The front of a fighting robot's trunk takes punches of 17 N. Behind it are two shoulder servos and, between them, a lithium pack in a thin box. Design the cover that protects them.

Positions are from the midpoint between the hip axes, y back and z up:

- The trunk's top plate has its upper face at z = 79.5. Two M2 screws at x = ±32, y = -10.5 go through it into threads below, and may hold the cover too.
- A head 34 mm wide stands on that plate, its front at y = -14 at the foot and at y = -16 at the visor, which begins 5 mm above the plate.
- The servos' brackets reach forward to y = -20.5 and out to x = ±55. The battery box ends at y = -6.
- The pelvis lies below z = 42; the arms turn beyond x = ±58.
- The cover must come off without disturbing anything except those two screws.
- Indoor use, 200 a year.

The cover only has to spread a blow and pass it to the brackets, so it is 1.0 mm 5052-H32, laser cut and folded.

A lid lies on the top plate and takes the two screws. It is notched 37 mm wide round the head, 1.5 mm clear at each side. The front face stands at y = -30.5, 10 mm ahead of the brackets. Two wings, bent back by 32°, run out to about x = ±51, toward the servos' outer corners.

With screws only at the top, a low punch would swing the face inward. A lip along the bottom edge stops that: it ends at y = -21, so after 0.5 mm it rests on the brackets, 14 mm short of the battery box.

The lip's underside is at z = 44, 2 mm above the pelvis. The top and bottom folds stop short of the wings, so the wings can bend separately.

The part in OpenSCAD (millimetres):

```openscad
// Chest cover.

$fn = 96;
eps = 0.01;

SHEET = 1.5;  // brackets
COVER = 1;    // covers; the inside radius of a bend is one thickness
M2_CLEAR = 2.2;
SEAT = 18;
MOUNT_MID = 18.5;
MOUNT_BOLTS = [22, 13];
BELLY_TOP = 42;
SHOULDER = [38.5, 19, BELLY_TOP + SEAT];  // on the pitch servo's axis, midway through its case
DECK_Z = SHOULDER[2] + SEAT;
DECK_TOP = DECK_Z + SHEET;
CHEST_FRONT = -30.5;
CHEST_WIDE = 76;
CHEST_LOW = 44;
WING = [14.5, 28];
WING_ANGLE = 32;
HEAD_WIDE = 34;

// these two hold the chest cover as well
CHEST_BOLTS = [for (s = [1, -1])
    [s * (SHOULDER[0] - MOUNT_BOLTS[1] / 2), SHOULDER[1] - MOUNT_MID - MOUNT_BOLTS[0] / 2]];

x = CHEST_WIDE / 2;
top = DECK_TOP + COVER;
t = COVER;
lip = x - t;
y = CHEST_FRONT + 2 * t;
notch = HEAD_WIDE / 2 + 1.5;
z0 = CHEST_LOW + 4;
z1 = z0 + WING[1];
middle = (CHEST_LOW + top) / 2;
lid_back = -6;
notch_front = -18;

// A flange from its root to its tip, whose two free corners are round.
module tab(x0, x1, root, tip, radius) {
    hull() {
        translate([x0, root]) square([x1 - x0, eps]);
        for (cx = [x0 + radius, x1 - radius])
            translate([cx, tip - radius]) circle(radius);
    }
}

// The lid from above, running out past the front of the chest.
module lid() {
    front = CHEST_FRONT - 5;
    offset(r = -2) offset(delta = 2)
    offset(r = 3) offset(delta = -3)
    difference() {
        translate([-lip, front]) square([2 * lip, lid_back - front]);
        translate([-notch, notch_front]) square([2 * notch, 20]);
    }
}

// The sheet from the side, as a closed loop with round bends.
module loop() {
    module core() {
        translate([y, CHEST_LOW + 2 * t]) square([-y, top - CHEST_LOW - 4 * t]);
    }
    difference() {
        offset(r = 2 * t) core();
        offset(r = t) core();
    }
}

module body() {
    intersection() {
        rotate([90, 0, 90])
            linear_extrude(CHEST_WIDE, center = true) loop();
        union() {
            translate([0, 0, middle])
                linear_extrude(top - middle + 1) lid();
            // a blow drives this lip against the mounts, short of the battery
            translate([0, 0, CHEST_LOW - 1])
                linear_extrude(middle - CHEST_LOW + 2)
                    tab(-lip, lip, CHEST_FRONT - 1, y + 7.5, 2);
        }
    }
}

// A point of the wing's bend, seen from above.
function around(r, a) = [x + r * sin(a), y - r * cos(a)];

module wing() {
    steps = 12;
    reach = (WING[0] + 1) * [cos(WING_ANGLE), sin(WING_ANGLE)];
    intersection() {
        translate([0, 0, z0 - 1])
            linear_extrude(WING[1] + 2)
                polygon(concat(
                    [[lip - t, CHEST_FRONT]],
                    [for (i = [0:steps]) around(2 * t, WING_ANGLE * i / steps)],
                    [around(2 * t, WING_ANGLE) + reach, around(t, WING_ANGLE) + reach],
                    [for (i = [0:steps]) around(t, WING_ANGLE * (steps - i) / steps)],
                    [[lip - t, CHEST_FRONT + t]]
                ));
        translate([x, y, 0])
            rotate([0, 0, WING_ANGLE])
                translate([0, -3 * t, 0])
                    rotate([0, -90, -90])
                        linear_extrude(4 * t) tab(z0, z1, -5 * t, WING[0], 2);
    }
}

difference() {
    union() {
        body();
        wing();
        mirror([1, 0, 0]) wing();
    }
    for (p = CHEST_BOLTS)
        translate([p[0], p[1], DECK_TOP - 1])
            cylinder(d = M2_CLEAR, h = t + 2);
}
```
